This hub sits fast on the end of a motorcycle's gearbox shaft and takes the kick starter's torque, 121 N m, from a sliding gear. The gear's end has 12 one-way teeth, 2.2 mm high, between radii of 13 and 17 mm, each with a 1 mm land and a 3 mm ramp. Seen from the nut's end of the shaft, the gear drives the hub clockwise. The datum is the end of a 25 mm sleeve on the shaft: from there outward the shaft is a 20 mm round with four flats, 16.5 mm across, for 12.3 mm, and then an M16 thread with its nut. The teeth must slip past each other when the engine fires. Oil mist surrounds it; yearly need 400.

The hub must hold the shaft without slip one way and let the gear's teeth ride over it the other way. It is 16MnCr5, turned, milled and broached, then case hardened so that the ramps survive slipping.

Its teeth match the gear's: 12 of them, 2.2 mm high, on a ring from 26 to 34 mm across. The 26 mm recess inside the ring also lets the 25 mm sleeve reach the hub's floor.

A square hole of 16.6 mm fits the shaft's flats with 0.1 mm of play. Its corners lie 11.7 mm from the axis, so the 34 mm body keeps about 5 mm of metal there. The body is 13 mm long behind the teeth, 0.7 mm more than the shaft's flats, so the nut clamps the hub against the sleeve before it can touch the shaft's step.

The model, in FreeCAD:

```python
"""Starter ratchet."""

import FreeCAD as App
import Part
from FreeCAD import Vector

PLAY = 0.1
TOOTH_H = 2.2
TOOTH_IN = 13
TOOTH_OUT = 17
TEETH = 12
TOOTH_LAND = 1
TOOTH_RAMP = 3

RATCHET_SQUARE = 16.5
BOTTOM = -13
EDGE = 0.3


def off_teeth(z):
    """What is cut from a ring to leave face teeth that stand on this level."""
    cut = Part.makeCylinder(TOOTH_OUT + 0.5, TOOTH_H, Vector(0, 0, z))
    points = [(0, z), (TOOTH_LAND + TOOTH_RAMP, z), (TOOTH_LAND, z + TOOTH_H), (0, z + TOOTH_H), (0, z)]
    profile = Part.makePolygon([Vector(9, y, h) for y, h in points])
    tooth = Part.Face(profile).extrude(Vector(13, 0, 0))
    for k in range(TEETH):
        cut = cut.cut(tooth.rotated(Vector(0, 0, 0), Vector(0, 0, 1), 360 * k / TEETH))
    return cut


STARTER_RATCHET = [
    (TOOTH_OUT - EDGE, BOTTOM),
    (TOOTH_OUT, BOTTOM + EDGE),
    (TOOTH_OUT, TOOTH_H - EDGE),
    (TOOTH_OUT - EDGE, TOOTH_H),
    (TOOTH_IN + EDGE, TOOTH_H),
    (TOOTH_IN, TOOTH_H - EDGE),
    (TOOTH_IN, 0),
    (RATCHET_SQUARE / 2 + EDGE, 0),
    (RATCHET_SQUARE / 2, -EDGE),
    (RATCHET_SQUARE / 2, BOTTOM + EDGE),
    (RATCHET_SQUARE / 2 + EDGE, BOTTOM),
]

outline = Part.makePolygon([Vector(r, 0, z) for r, z in STARTER_RATCHET + STARTER_RATCHET[:1]])
ring = Part.Face(outline).revolve(Vector(0, 0, 0), Vector(0, 0, 1), 360)

side = RATCHET_SQUARE + PLAY
square = Part.makeBox(side, side, 40, Vector(-side / 2, -side / 2, -20))

ratchet = ring.cut(off_teeth(0)).cut(square).removeSplitter()

result = ratchet
Part.show(result)
```
